Inside each track frame of a crawler, a preloaded spring pushes the idler wheel rearward and keeps the belt tight. This part is the spring's fixed abutment.

- The spring's flat front seat is 125 mm across; its centre is the datum.
- One M12 screw on that centre, put in from the front, holds the spring unit.
- Frame plates stand 90 mm to each side. A top plate's underside lies 51 mm above the datum and ends level with the seat.
- Lower down, a track roller leaves 50 mm free ahead of the seat.
- Force: up to 45 kN in driving, 70 kN when a stone is caught in the belt.
- Mud and water; it is never taken out.
- Two per machine, 200 a year.

The force is large and square to the part, so a plain thick bar welded across the frame is enough. It is cut from 120 x 25 S355 flat bar, sawn to 180 mm. The sawn length fills the gap between the frame plates, which a rolled width, often 2 mm off size, would not do reliably. The bar's upper edge meets the top plate, so three edges can be welded.

Taken as a beam on the two side welds alone, 70 kN spread over the 125 mm seat bends it with 2.06 kN m. At the screw hole the section is 106.5 x 25 mm, which gives 185 MPa, about half the yield.

The single 13.5 mm hole lies 9 mm above the middle, on the spring's centre. It only locates the spring unit; the push itself bears on the face. At 25 mm thick, the block stays more than 25 mm clear of the roller ahead.

CAD program (CadQuery, mm):

```python
"""Tension block. z = 0 is the face that the spring's seat bears on; z runs forward and y up, and the seat's centre lies at y = 9."""

import cadquery as cq

CLEAR = {3: 3.4, 4: 4.5, 5: 5.5, 6: 6.6, 8: 9, 10: 11, 12: 13.5, 16: 17.5, 20: 22, 24: 25}
CARCASS = 23
TREAD_H = 22
IDLER_R = 150
IDLER_Z = TREAD_H + CARCASS + IDLER_R
FRAME_HALF = 90
FRAME_TOP_Z = 246
TENSION_BLOCK = (2 * FRAME_HALF, 120, 25)

TENSION_Z = FRAME_TOP_Z - TENSION_BLOCK[1] / 2

result = (
    cq.Workplane("XY")
    .box(*TENSION_BLOCK, centered=(True, True, False))
    .faces(">Z")
    .workplane(origin=(0, 0, 0))
    .pushPoints([(0, IDLER_Z - TENSION_Z)])
    .hole(CLEAR[12])
)
```
